Each sprung pawl that holds up a stack of microplates turns on a block under the stacker's deck, and 2,000 blocks are needed a year. Measured from the pivot axis, outward from the stack and upward, the deck's underside is at +8 mm, the chassis wall at +18.5 and passing plates at -9.6; the pawl is a U with sides 46.4 mm apart inside, its web's upper face at -8.5 and its inner edge at -7.5, with bends of 1.5 mm inner radius. The tip bears 25 N at -11.3 mm, the block must stop the shut pawl adjustably at +13.5 and the open one at 9.2 degrees, and it must house a closing spring, 3 mm across and 11.5 mm long, at -5, while clearing a 5.5 mm solenoid plunger at +10.6 that reaches up to -4.8.

The pivot and the two stops fix where the pawl stands, shut and open, so one milled block of 6061 holds them, and the spring too. It is hard-anodised, since the pawl strikes it.

The pivot is two 5 mm dowels, pressed 11.3 mm into a hole reamed straight through, so they are in line. The hole and the threads are plugged while the block is anodised: a hard coat 0.05 mm thick would close the hole by about as much, and spoil the press fit. An M3 set screw stops the shut pawl with 25 x 11.3 / 13.5 = 21 N. The dowels therefore bear 25 + 21 = 46 N together.

Over the web the underside stands 1.1 mm clear. The rising web meets its inner edge after 9.2 degrees, which makes the open stop without another part. This lowest step is only 42 mm wide, to stay off the pawl's bends; above it the block is 45.6 mm wide and leaves 0.4 mm at each side.

The outer part is 10 mm high and clears the plunger by 2.8 mm. It also takes two M3 screws from the deck. The spring sits in a blind 3.2 mm hole.

The part in build123d (millimetres):

```python
"""Pawl block, where it sits in the stacker: x counts outward from the middle of the stack, z up from the bench. The pivot axis is at x = 73.5, z = 147."""

from build123d import *

SUB = Mode.SUBTRACT
UP, DOWN, RIGHT, LEFT, REAR, FRONT = (0, 0, 1), (0, 0, -1), (1, 0, 0), (-1, 0, 0), (0, 1, 0), (0, -1, 0)
BOTH = (-1, 1)
TIGHT = 0.01
WASHER = {3: 0.5, 4: 0.8}
Y_ARM, Y_IN, Y_OUT = 89, 252, 383  # middle of the plate under the arm, in the input bay and in the output bay
X_READER = -220
SHEET, SIDE_T, HALF = 1.5, 3, 95  # panels, walls, half the width over the walls
INSIDE = HALF - SIDE_T
Y_FRONT, Y_BACK = 17.5, 509
FLOOR_Z0, FLOOR_Z1, EDGE_Z = 26, 34, 30.5  # the floor, and the screws into its edges
FOOT_H = 12
FEET = [(x, y) for x in (-81, 81) for y in (40, 452)]
WALL = 3
X_RIGHT = 120
Y_SEAM = 205
Y_COVER_END = 465
Z_HEM = 67
STUDS = [(x, z) for x in (-58, 58) for z in (85, 128)]
DOCK_T = 2
DOCK_RISE = 5
DOCK_WASHER = (16, 1.2)
CUP_X = -188
CUP_Y = (24, 348)
DECK_Z0 = 155
DECK_LEDGE = 164.5
BAY_L = 138
BAY_W = 115
Z_HOUSING = DECK_LEDGE + SHEET
PAWL_PIVOT = (73.5, 147)
PAWL_HALF = 23.2
PAWL_WEB = 138.5
PAWL_HEEL = 66
PAWL_PIN = 5
PAWL_SPRING_X = 68.5
PAWL_SPRING_L = 11.5
SPRING_D = 3
PAWL_STEPS = (PAWL_WEB + 1.1, 142, 145)  # of the block's underside
PAWL_SETTER = (87, 9.5)  # the set screw that stops the shut pawl, and so sets its tip to a gauge
PULL_SOLENOID_HOLES = 15  # between the two holes, along x
SOLENOID_STROKE, SOLENOID_EYE, LINK_PIN = 1.7, 23.3, 2  # the part of the stroke that is used; the cross hole, drawn in
SOLENOID_Z = PAWL_WEB + LINK_PIN / 2 - SOLENOID_EYE - SOLENOID_STROKE
MAG_T = 2
BORE_L = 128.8
MAG_Z0 = 188
MAG_X = BORE_L / 2 + MAG_T
FOOT_X = (46, 64)
FOOT_Y = 53.5
BAR_X = BAY_L / 2 - 0.2
BAR_Y = BAY_W / 2 - 0.25
CROSSBAR = (72, 184.5)
HOOK_PIVOT = (51.5, 162.5)
HANDLE_Z = 471
PIVOT_L = 4
RAIL_X = -46
RAIL_Y = 236
RAIL_H = 24
BLOCK_HOLES = (19, 15)
OVERRUN = 2
SHUTTLE_Z0, SHUTTLE_Z1, SHUTTLE_HALF, Y_SCREW_Z = FLOOR_Z1 + RAIL_H, FLOOR_Z1 + RAIL_H + 5, 33, 82
Y_STOPS = (Y_ARM - OVERRUN - SHUTTLE_HALF, Y_OUT + OVERRUN + SHUTTLE_HALF)
NUT_BLOCK = 24
LIFT_ROD_Y = 31
LIFT = 53.5
NEST_Z0 = 119
NEST_Z1 = 125
NUT_FLANGE = 3.5
NEMA17 = 15.5
RAM_Z0 = SHUTTLE_Z1 + 0.3 + NUT_FLANGE
LIFT_STOP_Z, STOP_WASHER = NEST_Z0 - 26, (12, 1)  # the shoulders under the lift's bushes, and what meets them
NEST_SINK, HEAD_SINK = (8.5, 2.5), (6.5, 1.8)  # counterbores: the guide rods float on their screws until these are tightened
BEAM_T = 6
END_T = 8
BEAM_Y = (27, 151)
ARM_X = (-266, 80)
ARM_RODS, X_SCREW, X_STOPS = [(41, 181), (140, 176)], (131.5, 196), (X_READER - 3, 3)
SLAB_X = (33, 63)
HEAD_Z0 = 150
ROOF_Z = (174, 179)
DROP_X = 48
DROP_Y = 96
DROP_RODS = (74, 118)
GRIP_Z = 161
GRIP_WALL = (103, 109)
JAW_IN = 27
JAW_FLAG = (-26.5, 165)
LINK_L = 20
LINK_T = 2
STANDOFF = 10
CHAIN_X = 28.5
BRACKET_Y = 72
TRAY_X = -92
TRAY_Y = (44, 52)
TRAY_Z = (194, 200)
CLIP_LEGS = 2.4
CLIP_GRIP = CLIP_LEGS + WASHER[4]
BOARD_Z = 40
BOARD_T = 1.6
BOARD_HOLES = [(44, 285), (85, 285), (86, 372), (86, 408), (44, 485), (86, 485)]


def at(point, way=UP, x=None):
    """A place whose z axis points along way."""
    return Plane(point, x_dir=x, z_dir=way).location


def pair(x, y, z, way=UP):
    """Four places, mirrored in x and y."""
    return [at((i * x, j * y, z), way) for i in BOTH for j in BOTH]


def flange_of_motor(place, half=NEMA17):
    return [place * p for p in pair(half, half, 0)]


HERE, SHUTTLE, CARRIAGE = [Pos()], Pos(0, Y_IN), Pos(X_READER, 0)
BAYS = [Pos(0, Y_IN), Pos(0, Y_OUT)]
SIDES = [bay * Rot(Z=turn) for bay in BAYS for turn in (0, 180)]  # right then left, or rear then front, of each bay
JAWS = [CARRIAGE * Pos(0, Y_ARM) * Rot(Z=turn) for turn in (0, 180)]
CUPS = [Pos(CUP_X, y, DOCK_T) for y in CUP_Y]
Y_MOTOR = at((RAIL_X, Y_STOPS[1] + SIDE_T, Y_SCREW_Z), FRONT)
X_MOTOR = at((ARM_X[0] - END_T, *X_SCREW), RIGHT)
FLOOR_END, SHUTTLE_END = at((CHAIN_X, 220, FLOOR_Z1), UP, FRONT), at((CHAIN_X, -19, SHUTTLE_Z1), UP, FRONT)
TRAY_END, CARRIAGE_END = (at((x, y, sum(TRAY_Z) / 2), REAR, RIGHT) for x, y in ((TRAY_X + 12, TRAY_Y[1]), (0, BRACKET_Y + STANDOFF)))
CHAIN_ENDS = [FLOOR_END, SHUTTLE * SHUTTLE_END, TRAY_END, CARRIAGE * CARRIAGE_END]
SCREWS = {
    "Foot screw": ("ISO4762 M5x25", [at((x, y, FOOT_H - 3.4), DOWN) for x, y in FEET], HERE),
    "Wall screw": ("ISO7380 M4x10", [at((HALF, y, EDGE_Z), RIGHT) for y in (70, 190, 310, 470)] + [at((-HALF, 430, EDGE_Z), LEFT)], HERE),
    "Angle screw": ("ISO7380 M4x12", [at((-HALF - DOCK_T, y, EDGE_Z), LEFT) for y in (70, 190, 310)], HERE),
    "Dock screw": ("ISO4762 M4x8", [at((-110, y, 2 * DOCK_T + DOCK_RISE + DOCK_WASHER[1])) for y in (40, 330)], HERE),
    "Cup screw": ("ISO10642 M3x8", [at((i * 16.5, -i * 16.5, -DOCK_T), DOWN) for i in BOTH], CUPS),
    "Rail screw": ("ISO4762 M4x16", [at((RAIL_X, RAIL_Y - 150 + 60 * i, FLOOR_Z1 + 9.7)) for i in range(6)], HERE),
    "Bracket screw": ("ISO4762 M4x10", [at((RAIL_X + i * 11, y, FLOOR_Z1 + SIDE_T)) for y in (Y_STOPS[0] - 20, Y_STOPS[1] + 20) for i in BOTH], HERE),
    "Shuttle motor screw": ("ISO4762 M3x6", flange_of_motor(Y_MOTOR * Pos(Z=SIDE_T)), HERE),
    "Board screw": ("ISO4762 M3x12", [at((x, y, BOARD_Z + BOARD_T)) for x, y in BOARD_HOLES], HERE),
    "Shield screw": ("ISO7380 M4x8", [at((CHAIN_X, y, FLOOR_Z1 + SHEET)) for y in (305, 470)], HERE),
    "Solenoid screw": ("ISO7380 M3x5", [at((HALF + WASHER[3], 0, SOLENOID_Z + i * PULL_SOLENOID_HOLES / 2), RIGHT) for i in BOTH], SIDES),
    "Deck screw": ("ISO7380 M4x10", [at((i * HALF, y, 159.5), (i, 0, 0)) for i in BOTH for y in (185, 318, 440)], HERE),
    "Pawl block screw": ("ISO4762 M3x16", [at((87, i * 15, DECK_LEDGE)) for i in BOTH], SIDES),
    "Pawl set screw": ("ISO4026 M3x16", [at((*PAWL_SETTER, PAWL_WEB + 16))], SIDES),
    "Beam screw": ("ISO7380 M3x10", [at((i * HALF, y, z), (i, 0, 0)) for y in (24, 154) for i in BOTH for z in (128, 152)], HERE),
    "End plate screw": ("ISO10642 M3x12", [at((x, y, z), way) for y, way in ((BEAM_Y[0] - BEAM_T, FRONT), (BEAM_Y[1] + BEAM_T, REAR))
                                           for x in (ARM_X[0] - END_T / 2, ARM_X[1] + END_T / 2) for z in (168, 186)], HERE),
    "Arm rod screw": ("ISO10642 M4x16", [at((x, y, z), way) for x, way in ((ARM_X[0] - END_T, LEFT), (ARM_X[1] + END_T, RIGHT)) for y, z in ARM_RODS[x > 0:]], HERE),
    "Arm rod setting screw": ("ISO7380 M4x16", [at((ARM_X[1] + END_T, *ARM_RODS[0]), RIGHT)], HERE),  # floats in its hole, so that the rods are set parallel
    "Arm motor screw": ("ISO4762 M3x12", flange_of_motor(X_MOTOR * Pos(Z=END_T)), HERE),
    "Stop screw": ("ISO4762 M4x5", [at((x, BEAM_Y[1], 185), FRONT) for x in (X_STOPS[0] + SLAB_X[0] - 3.5, X_STOPS[1] + SLAB_X[1] + 3.5)], HERE),  # beside the lead screw
    "Panel screw": ("ISO7380 M4x8", [at((x, y, FLOOR_Z0 - SHEET), DOWN) for x, y in ((-15, 32), (45, 32), (80, 95), (80, 165), (80, 215), (80, 290))], HERE),
    "Housing top screw": ("ISO7380 M3x8", [at((i * 40, 452, Z_HOUSING)) for i in BOTH], HERE),
    "Housing rear screw": ("ISO7380 M4x8", [at((i * 60, Y_BACK, EDGE_Z), REAR) for i in BOTH], HERE),
    "Socket panel screw": ("ISO7380 M3x6", [at((X_RIGHT, 500, z), RIGHT) for z in (36.5, 156)], HERE),
    "Front panel screw": ("ISO7380 M4x10", [at((i * 78, Y_FRONT, 133), FRONT) for i in BOTH], HERE),
    "Front cover screw": ("TAPPING 4.2x13", [at((x, Y_FRONT + SHEET, z), REAR) for x, z in STUDS], HERE),
    "Side cover screw": ("ISO7380 M4x10", [at((HALF + WALL, y, z), RIGHT, way) for y, way in ((Y_SEAM - 11, REAR), (Y_COVER_END + 11, FRONT)) for z in (95, 135)], HERE),
    "Corner cover screw": ("ISO7380 M4x10", [at((HALF + WALL, y, Z_HEM - 10), RIGHT, UP) for y in (50, 170)], HERE),
    "Corner top screw": ("ISO4762 M4x14", [at((ARM_X[1], 92, 209), LEFT)], HERE),
    "Left cover screw": ("ISO4762 M4x10", [at((-HALF - WALL, y, 115), LEFT) for y in (180, 340, 445)], HERE),
    "Shuttle screw": ("ISO4762 M5x12", [Pos(RAIL_X) * p for p in pair(*BLOCK_HOLES, SHUTTLE_Z1)], [SHUTTLE]),
    "Nut block screw": ("ISO10642 M4x12", [at((RAIL_X, i * 6, SHUTTLE_Z0), DOWN) for i in BOTH], [SHUTTLE]),
    "Shuttle nut screw": ("ISO4762 M3x10", [at((RAIL_X + i * 8, -NUT_BLOCK / 2 - NUT_FLANGE, Y_SCREW_Z), FRONT) for i in BOTH], [SHUTTLE]),
    "Lift motor screw": ("ISO10642 M3x8", pair(NEMA17, NEMA17, SHUTTLE_Z1), [SHUTTLE]),
    "Guide screw": ("ISO4762 M4x12", pair(10.5, 39, SHUTTLE_Z0, DOWN), [SHUTTLE]),
    "Lift nut screw": ("ISO7380 M3x10", [at((0, i * 8, RAM_Z0 - NUT_FLANGE), DOWN) for i in BOTH], [SHUTTLE]),
    "Ram screw": ("ISO10642 M3x16", [at((i * 8.8, 0, NEST_Z1)) for i in BOTH], [SHUTTLE]),
    "Nest screw": ("ISO7380 M4x12", [at((0, i * LIFT_ROD_Y, NEST_Z1 - NEST_SINK[1])) for i in BOTH], [SHUTTLE]),
    "Lift stop screw": ("ISO7380 M4x8", [at((0, i * LIFT_ROD_Y, LIFT_STOP_Z - LIFT - STOP_WASHER[1]), DOWN) for i in BOTH], [SHUTTLE]),
    "Arm nut screw": ("ISO4762 M3x10", [at((SLAB_X[0] - NUT_FLANGE, X_SCREW[0], X_SCREW[1] + i * 8), LEFT) for i in BOTH], [CARRIAGE]),
    "Drop motor screw": ("ISO4762 M2.5x8", flange_of_motor(Pos(DROP_X, DROP_Y, ROOF_Z[1]), 11.5), [CARRIAGE]),
    "Cable bracket screw": ("ISO7380 M3x8", [at((SLAB_X[0] - SHEET, 58, z), LEFT) for z in (178.5, 186.5)], [CARRIAGE]),
    "Carriage clip screw": ("ISO7380 M4x8", [at((-44, BRACKET_Y, 199), FRONT, RIGHT)], [CARRIAGE]),
    "Wall clip screw": ("ISO7380 M4x10", [at((HALF, 120, 135), RIGHT, FRONT)], HERE),
    "Floor clip screw": ("ISO7380 M4x8", [at((55, y, FLOOR_Z1 + CLIP_GRIP), UP, RIGHT) for y in (250, 170)], HERE),
    "Chain screw": ("ISO10642 M3x8", [at((i * LINK_L / 4, 0, LINK_T)) for i in BOTH], CHAIN_ENDS),
    "Tray screw": ("ISO4762 M3x16", [at((ARM_X[1] + END_T, y, sum(TRAY_Z) / 2), RIGHT) for y in (60, 105)], HERE),
    "Drop rod screw": ("ISO7380 M3x8", [at((DROP_X, y, HEAD_Z0 + HEAD_SINK[1]), DOWN) for y in DROP_RODS], [CARRIAGE]),
    "Flag screw": ("ISO4762 M3x6", [at((JAW_FLAG[0], JAW_IN, JAW_FLAG[1]), FRONT)], JAWS[:1]),
    "Grip motor screw": ("ISO4762 M2x8", flange_of_motor(at((0, GRIP_WALL[1], GRIP_Z), REAR), 8), [CARRIAGE]),
    "Channel screw": ("ISO4762 M3x8", [at((x, j * FOOT_Y, MAG_Z0 + MAG_T)) for x in FOOT_X for j in BOTH], SIDES),
    "Crossbar screw": ("ISO4762 M3x16", [at((i * CROSSBAR[0], BAR_Y, CROSSBAR[1]), REAR) for i in BOTH], SIDES),
    "Hook screw": ("ISO4026 M4x5", [at((i * (BAR_X - 0.5), *HOOK_PIVOT), (i, 0, 0)) for i in BOTH], SIDES),
    "Handle screw": ("ISO7380 M4x6", [at((MAG_X + PIVOT_L, 0, HANDLE_Z), RIGHT)], SIDES),
}
PITCH = {2: 0.4, 2.5: 0.45, 3: 0.5, 4: 0.7, 5: 0.8}


def screw_size(standard):
    kind, size = standard.split()
    return kind, *map(float, size.lstrip("M").split("x"))


def block(x0, x1, y0, y1, z0, z1, mode=Mode.ADD):
    with Locations(((x0 + x1) / 2, (y0 + y1) / 2, (z0 + z1) / 2)):
        Box(abs(x1 - x0), abs(y1 - y0), abs(z1 - z0), mode=mode)


def pin(d, z0, z1, places=HERE, mode=Mode.ADD):
    with Locations(*[p * Pos(Z=(z0 + z1) / 2) for p in places]):
        Cylinder(d / 2, abs(z1 - z0), mode=mode)


def drill(places, d, depth):
    pin(d, -depth, 0, places, SUB)


def tap(name, places=None, past=3):
    """Threads for these screws, so many pitches past their tips."""
    _, d, length = screw_size(SCREWS[name][0])
    drill(places or SCREWS[name][1], d, length + past * PITCH[d])


half = PAWL_HALF - 0.4
with BuildPart() as body:
    block(PAWL_HEEL, INSIDE - 1, -half, half, PAWL_STEPS[2], DECK_Z0)
    block(PAWL_HEEL, 80, -half, half, PAWL_STEPS[1], DECK_Z0)
    block(PAWL_HEEL, 80, -21, 21, PAWL_STEPS[0], DECK_Z0)  # stops the open pawl
    drill([at((*PAWL_SETTER, DECK_Z0))], 3, DECK_Z0 - PAWL_WEB)
    drill([at((PAWL_PIVOT[0], PAWL_HALF, PAWL_PIVOT[1]), REAR)], PAWL_PIN - TIGHT, 2 * PAWL_HALF)
    drill([at((PAWL_SPRING_X, 0, PAWL_WEB), DOWN)], SPRING_D + 0.2, PAWL_SPRING_L)
    tap("Pawl block screw", past=8)

result = body.part
```
